Design the cushion that stops an air cylinder's piston at each end of its stroke, 2,400 pieces a year. It must hold itself on a hub with a neck 27.8 mm in diameter and 1.6 mm long, measured from its seat, then a 29.2 mm lip that ends 2.5 mm from the seat; the seat is 45 mm across, the cylinder's bore is 50 mm, and the piston may rest up to 5 mm from the seat. A moving mass of 22 kg arrives at 400 mm/s with 1,963 N of air force behind it, at times 52 kg going down, and the piston must never touch the hub; air has to get under the whole piston face when it starts back.

Urethane (TPU) of 98 Shore A is stiff enough to stop even the 52 kg in under 1.5 mm and soft enough to snap over the lip. It is injection moulded; the mould parts at the foot, and the outer wall has 1° of draft.

The ring is 45 mm across and 4.5 mm thick, so it stands 2 mm above the hub. Urethane keeps its volume, and the ring's 4,050 mm³ fill all the room between hub, bore and piston after about 1.5 mm. That rules out a softer grade of 95 Shore A: with 793 mm² of face and an assumed modulus of 30 MPa it has 5.3 kN/mm, and the 52 kg squeeze it 1.8 mm, where only some 3,600 mm³ are left. Such a ring is 0.3 mm short of room and stops the 52 kg with a hard knock.

At 98 Shore A urethane usually has 80 MPa or more. With only 50 MPa the ring has 8.8 kN/mm; the 22 kg then squeeze it 0.9 mm and the 52 kg 1.3 mm, where some 4,240 mm³ are left. The modulus of the chosen grade still needs a test before the ring is made, and must be at least 50 MPa.

The 28 mm foot, 1.4 mm thick, lies behind the lip and stretches 1.2 mm to get there, under a hand press. Above it the bore opens to 29.6 mm to clear the lip.

Four radial slots, 3 mm wide and 0.8 mm deep, let air in under a resting piston.

The model, in CadQuery:

```python
"""Bumper. Its foot, on z = 0, snaps behind the lip of a cover's hub. The slots let air under a piston that rests on it."""

from math import radians, tan
import cadquery as cq

BUMPER_D, BUMPER_BORE, BUMPER_RECESS_D, BUMPER_T, BUMPER_FOOT = 45, 28, 29.6, 4.5, 1.4  # urethane of 98 Shore A, modulus at least 50 MPa
BUMPER_SLOTS, BUMPER_SLOT_W, BUMPER_SLOT_DEEP, BUMPER_DRAFT = 4, 3, 0.8, 1


def half_section(corners, plane="XZ"):
    """A sketch to revolve, from corners (diameter, station)."""
    return cq.Workplane(plane).polyline([(d / 2, z) for d, z in corners]).close()


lean = 2 * BUMPER_T * tan(radians(BUMPER_DRAFT))
bumper = half_section([(BUMPER_BORE, 0), (BUMPER_D, 0), (BUMPER_D - lean, BUMPER_T), (BUMPER_RECESS_D + lean, BUMPER_T),
                       (BUMPER_RECESS_D, BUMPER_FOOT), (BUMPER_BORE, BUMPER_FOOT)]).revolve(360, (0, 0), (0, 1))
slots = (
    cq.Workplane("XY")
    .workplane(offset=BUMPER_T)
    .polarArray(BUMPER_D / 2, 45, 360, BUMPER_SLOTS)
    .rect(BUMPER_D / 2, BUMPER_SLOT_W)
    .extrude(-BUMPER_SLOT_DEEP)
)

result = bumper.cut(slots)
```
